This link carries a robot's tool drive and swings ±120° in a fork. Datum: bend axis (y) crossing tool axis (x).

- Bend gearbox: output face y -42, spigot 148 x 3 mm, ten M10 on 124 mm, 8 mm dowel at x -62, 6 mm grease ways at z ±52. Its fixed case is 188 mm across from y -48, 224 from -80 to -94; bolt heads reach -72.
- Tool gearbox: case face x 130, flange 189 mm, spigot 160 mm back to x 124, twelve M8 on 175 mm.
- Far journal: face y 70, six M6 on 58 mm. The fork's cheek is at y 84, its rear wall at x -141; both draw back above and below for the swing, to y 89 and x -163 at z ±86.
- Inside: mitre gears 66 mm across; shaft bearing 42 x 12 mm at y 54; shaft seal 40 x 7 mm at y -41; bearing cartridge 76 mm, flange face x 104, four M6 on 91 mm.
- Load: 1,960 N m about y; 210 kg payload.
- All gear rooms need filling and draining. Each joint is set to zero with an 8 mm gauge pin on top, at y -8 for the bend and x 122 for the tool. 300 a year.

Two gearboxes at right angles must stay square under 1,960 N m, with gears in oil-tight rooms between them. One ductile iron casting does this. A single core forms the gear room, 84 mm across, which leaves 9 mm round the mitre gear on the bend axis. The same core's way toward the tool gearbox is 72 mm across, and leaves 3 mm round the other. At 300 a year a sand pattern fits.

The body is a drum of 74 mm radius with a thick wall, widened to 82 mm round the bend gearbox's spigot. A round nose grows from it to the tool gearbox.

The nose passes close to the fixed case, so I mill a relief 227 mm across round its 224 mm flange: 1.5 mm of clearance. The collar behind the tool gearbox is milled to 189 mm, which gives the M8 threads an even wall of about 3 mm.

Bearing, seal, spigot and cartridge seats are all machined. Three pairs of taper-plug ports fill and drain the three gear rooms.

CAD program (CadQuery, mm):

```python
"""Wrist head."""

import math
import cadquery as cq

X, Y, Z = cq.Vector(1, 0, 0), cq.Vector(0, 1, 0), cq.Vector(0, 0, 1)
STOCK = 4  # left on the casting's machined faces
LEAD_IN = 0.8  # chamfer of bores and spigots
PRESS = 0.02
M = {6: (1, 5), 10: (1.5, 8.5)}  # pitch, core


def facing(at, out):
    """A plane at that point whose normal is out."""
    return cq.Plane(at, Y if abs(out.x) > 0.9 else X - out * out.x, out)


def spaced(count, first=0.0):
    return [first + 360 * k / count for k in range(count)]


def polar(r, angle):
    return r * math.cos(math.radians(angle)), r * math.sin(math.radians(angle))


def around(plane, circle, angles):
    return [plane.toWorldCoords((*polar(circle / 2, a), 0)) for a in angles]


def spun(points, plane):
    """A half section through (radius, z) points, revolved about the plane's normal."""
    solid = cq.Workplane("XZ").polyline(points).close().revolve(360, (0, 0, 0), (0, 1, 0))
    return solid.val().moved(cq.Location(plane))


def seat(at, out, d, depth=0, above=STOCK + 1, lead=0):
    """The room of a round face, pocket or bore."""
    r = d / 2
    mouth = [(r, -lead), (r + lead, 0), (r + lead, above)] if lead else [(r, above)]
    section = [(0, -depth), (r, -depth)] if depth else [(0, 0), (r, 0)]
    return spun([*section, *mouth, (0, above)], facing(at, out))


def drill(spots, out, d, depth):
    r = d / 2
    points = [(0, -depth - 0.6 * r), (r, -depth), (r, 0.5), (0, 0.5)]
    return [spun(points, facing(p, out)) for p in spots]


def tap(spots, out, d, depth, fine=0):
    """Blind threads; fine is the pitch of a fine thread."""
    pitch, core_d = (fine, d - fine) if fine else M[d]
    r, core = d / 2, core_d / 2
    floor = depth + 4 * pitch  # a blind thread's core hole goes on under it
    points = [(0, -floor - 0.6 * core), (core, -floor), (core, -depth), (r, -depth), (r, 0.5), (0, 0.5)]
    return [spun(points, facing(p, out)) for p in spots]


# J5: hollow cycloidal reducer, RV type, 224 mm, 90:1, 1320 and 3300 N m
J5_D, J5_BODY, J5_CARRIER, J5_FLANGE, J5_PILOT = 224, 188, 148, 38, 3
J5_CASE_BOLT, J5_CARRIER_BOLT = 8, 10
J5_CARRIER_CIRCLE, J5_CARRIER_ANGLES = 124, spaced(12, 15)[1:-1]
J5_DOWEL_D, J5_DOWEL_ANGLE = 8, 180
# J6: cycloidal reducer, RV type, 189 mm, 76:1, 784 and 1960 N m
J6_D, J6_BODY, J6_LENGTH, J6_FLANGE = 189, 160, 74, 68
J6_CASE_BOLT, J6_CASE_CIRCLE, J6_CASE_ANGLES = 8, 175, spaced(12, 15)
J5_Y, J6_X = -42, 198
J5_AT = facing(Y * J5_Y, Y)

PLUG = 10
PLUG_PITCH = 1


def grease_port(at, out, depth):
    return drill([at], out, PLUG - PLUG_PITCH, depth) + tap([at], out, PLUG, PLUG + 2, PLUG_PITCH)


ZERO_PIN = 8

HEAD_R, HEAD_FAR, HEAD_FRONT = 74, 70, J6_X - J6_FLANGE
HEAD_RIM_R, HEAD_RIM_Y = J5_CARRIER / 2 + 8, J5_Y + 8  # round the pilot of the J5 carrier
NOSE = [(48, 20), (54, 70), (70, 102), (J6_D / 2 + STOCK, 116)]  # radius, x
NOSE_COLLAR = 17  # milled round to the reducer's size, so that its threads have an even wall
HEAD_ROOM, HEAD_ROOM_Y = 84, (-30, 50)
SHAFT_BEARING = (20, 42, 12)
SHAFT_SEAL = (24, 40, 7)
J6_BACK = J6_X - J6_LENGTH
CARTRIDGE_X, CARTRIDGE_D, CARTRIDGE_FLANGE, CARTRIDGE_BORE = J6_BACK - 20, 76, 106, 28
CARTRIDGE_SCREWS = around(facing(X * CARTRIDGE_X, X), 91, spaced(4, 45))
JOURNAL_SCREWS = around(facing(Y * HEAD_FAR, Y), 58, spaced(6))


def behind_collar(angle):
    """A spot on the slope behind the nose's collar, and the way that it faces."""
    out = cq.Vector(0, *polar(1, angle))
    a, b = (X * x + out * r for r, x in NOSE[2:])
    return a + (b - a) * 0.3, (b - a).cross(out.cross(X)).normalized()


J5_WAYS, J5_WAY_D, J5_WAY_DEPTH = (104, (90, 270)), 6, 18  # circle and angles
HEAD_PLUGS = {
    "mitre gear": ([(Y * 8 + out * HEAD_R, out) for out in (Z, -Z)], 36),
    "J5": ([(Y * (J5_Y + J5_WAY_DEPTH) + out * HEAD_R, out) for out in (Z, -Z)], 24),
    "J6": ([behind_collar(a) for a in spaced(2, 60)], 20),
}

J5_RIM = Y * (J5_Y - J5_PILOT)
HEAD_SEATS = [
    # J5 flange room, rim and carrier pilot
    seat(Y * (J5_Y + J5_CASE_BOLT + 2 - J5_FLANGE), -Y, J5_D + 3, above=27),
    seat(J5_RIM, -Y, J5_BODY + 4, above=22),
    seat(J5_RIM, -Y, J5_CARRIER, J5_PILOT, lead=LEAD_IN),
    # shaft seal bore
    seat(Y * J5_Y, -Y, SHAFT_SEAL[1], SHAFT_SEAL[2] + 1, 0.5, LEAD_IN),
    # journal face, shaft bearing bore and lip
    seat(Y * HEAD_FAR, Y, 2 * HEAD_R + 6),
    seat(Y * HEAD_FAR, Y, SHAFT_BEARING[1] - PRESS, SHAFT_BEARING[2] + 4, 0.5, LEAD_IN),
    seat(Y * (HEAD_FAR - SHAFT_BEARING[2] - 4), Y, 36, 6, 0.5),
    # J6 case face and pilot
    seat(X * HEAD_FRONT, X, J6_D + 8),
    seat(X * HEAD_FRONT, X, J6_BODY, HEAD_FRONT - J6_BACK + 3, lead=LEAD_IN),
    # cartridge face and bore
    seat(X * CARTRIDGE_X, X, CARTRIDGE_FLANGE + 6),
    seat(X * CARTRIDGE_X, X, CARTRIDGE_D, CARTRIDGE_BORE, 0.5, LEAD_IN),
]
HEAD_HOLES = [
    # J5 dowel and carrier bolts
    *drill(around(J5_AT, J5_CARRIER_CIRCLE, [J5_DOWEL_ANGLE]), -Y, J5_DOWEL_D, 1.5 * J5_DOWEL_D),
    *tap(around(J5_AT, J5_CARRIER_CIRCLE, J5_CARRIER_ANGLES), -Y, J5_CARRIER_BOLT, 24),
    # journal screws
    *tap(JOURNAL_SCREWS, Y, 6, 12),
    # J6 case bolts, tapped through
    *drill(around(facing(X * HEAD_FRONT, X), J6_CASE_CIRCLE, J6_CASE_ANGLES), X, J6_CASE_BOLT, NOSE_COLLAR + 8),
    # cartridge screws
    *tap(CARTRIDGE_SCREWS, X, 6, 14),
    # grease ports and the J5 grease ways
    *[hole for ports, depth in HEAD_PLUGS.values() for at, out in ports for hole in grease_port(at, out, depth)],
    *drill(around(J5_AT, *J5_WAYS), -Y, J5_WAY_D, J5_WAY_DEPTH),
    # zero pins of J5 and J6
    *drill([cq.Vector(0, -8, HEAD_R)], Z, ZERO_PIN, ZERO_PIN),
    *drill([cq.Vector(HEAD_FRONT - 8, 0, J6_D / 2)], Z, ZERO_PIN, 6),
]


def head_outside():
    near, far = J5_Y - J5_PILOT - STOCK, HEAD_FAR + STOCK
    barrel = spun(
        [(0, near), (HEAD_RIM_R, near), (HEAD_RIM_R, HEAD_RIM_Y), (HEAD_R, HEAD_RIM_Y + 4), (HEAD_R, far - 22), (HEAD_R - 4, far - 9), (HEAD_R - 14, far), (0, far)],
        facing(cq.Vector(0, 0, 0), Y),
    )
    start = (NOSE[0][1], 0)
    outline = [start, *[(x, r) for r, x in NOSE], (HEAD_FRONT + STOCK, NOSE[-1][0]), (HEAD_FRONT + STOCK, 0), start]
    profile = cq.Sketch().polygon(outline).vertices(cq.selectors.BoxSelector((60, 1, -1), (110, 90, 1))).fillet(12)
    nose = cq.Workplane("XY").placeSketch(profile).revolve(360, (0, 0, 0), (1, 0, 0))
    return cq.Workplane(obj=barrel).union(nose)


def head_room():
    r, bore, flange = J6_BODY / 2 - STOCK, CARTRIDGE_D / 2, CARTRIDGE_FLANGE / 2 + STOCK
    bottom, face, floor = CARTRIDGE_X - CARTRIDGE_BORE, CARTRIDGE_X + STOCK, J6_BACK + 1
    room = cq.Workplane(facing(Y * HEAD_ROOM_Y[0], Y)).circle(HEAD_ROOM / 2).extrude(HEAD_ROOM_Y[1] - HEAD_ROOM_Y[0])
    shaft_way = cq.Workplane(facing(Y * (J5_Y - 30), Y)).circle(15).extrude(HEAD_FAR - J5_Y + 60)
    # the way of the mitre gears, and the rooms of the cartridge and of the J6 reducer's pilot
    way = [(0, 22), (bore - 9, 22), (bore - 2, 26), (bore - 2, bottom + 1), (bore - STOCK, bottom + 4)]
    front = spun(
        [*way, (bore - STOCK, face), (flange, face), (flange, floor), (r, floor), (r, HEAD_FRONT + 30), (0, HEAD_FRONT + 30)],
        facing(cq.Vector(0, 0, 0), X),
    )
    return room.union(shaft_way).union(cq.Workplane(obj=front))


collar = (
    cq.Workplane(facing(X * (HEAD_FRONT - NOSE_COLLAR), X))
    .circle(J6_D / 2 + 10)
    .circle(J6_D / 2)
    .extrude(NOSE_COLLAR + 10)
)
head = head_outside().cut(head_room()).cut(collar)

# the faces and bores, and then the holes
result = cq.Workplane(obj=head.val().cut(*HEAD_SEATS).cut(*HEAD_HOLES))
```
